The touchscreen of a child's robot has to stay in its plastic tray while the assembly is turned face down, and it mustn't rattle later.

The display weighs 85 g. Its back is a flat steel frame of 120 x 75 mm with 2 mm corners. The picture, 110.7 x 62.3 mm, is centred on it, and pressure behind the picture would show as blotches. The tray's floor lies 1 mm behind the display's back.

Two flat cables leave through a window in that floor, 42 mm wide and centred on the display's width; it runs from 26.8 to 37.8 mm below the display's middle. They must stay free. A child may push on the glass with 50 N. There are no screw points on the display. 3,000 a year.

With no screw points and a flat steel back, double-sided acrylic foam tape is the natural fixing. At 1 mm it fills the gap, and being soft it evens out the tray's floor. A steel-rule die cuts it on its liner, so it goes on in one piece.

It is a frame: 120 x 75 mm outside to match the display, 112 x 64 mm inside. That keeps it 0.65 mm or more outside the picture. The strips are 4 mm wide at the sides and 5.5 mm at top and bottom.

The bottom strip has a gap of 44 mm, 1 mm clear of the cable window at each end.

About 1,590 mm² remains. The hanging display loads it with 0.8 N, which is next to nothing, and a 50 N push spread over it makes 0.03 MPa.

The part in FreeCAD (millimetres):

```python
"""Screen tape. A frame, open where the display's tails leave."""

import FreeCAD as App
import Part
from FreeCAD import Vector

GLASS_R = 2
PANEL_W = 120
PANEL_H = 75
TAPE_T = 1  # double-sided acrylic foam tape
TAPE_IN_W, TAPE_IN_H = 112, 64  # it bonds the display by its frame, outside the 110.7 x 62.3 active area
FLEX_SLOT_W = 42


def rounded_rectangle(width, height, radius):
    x, y = width / 2, height / 2
    cx, cy = x - radius, y - radius
    up = Vector(0, 0, 1)
    return Part.Face(Part.Wire([
        Part.makeLine(Vector(-cx, -y, 0), Vector(cx, -y, 0)),
        Part.makeCircle(radius, Vector(cx, -cy, 0), up, 270, 360),
        Part.makeLine(Vector(x, -cy, 0), Vector(x, cy, 0)),
        Part.makeCircle(radius, Vector(cx, cy, 0), up, 0, 90),
        Part.makeLine(Vector(cx, y, 0), Vector(-cx, y, 0)),
        Part.makeCircle(radius, Vector(-cx, cy, 0), up, 90, 180),
        Part.makeLine(Vector(-x, cy, 0), Vector(-x, -cy, 0)),
        Part.makeCircle(radius, Vector(-cx, -cy, 0), up, 180, 270),
    ]))


def die_cut(outline, thickness):
    return outline.extrude(Vector(0, 0, thickness))


frame = rounded_rectangle(PANEL_W, PANEL_H, GLASS_R)
frame = frame.cut(rounded_rectangle(TAPE_IN_W, TAPE_IN_H, 1))
slot_w = FLEX_SLOT_W + 2
frame = frame.cut(Part.makePlane(slot_w, PANEL_H, Vector(-slot_w / 2, -PANEL_H, 0)))

result = die_cut(frame.Faces[0], TAPE_T)
Part.show(result)
```
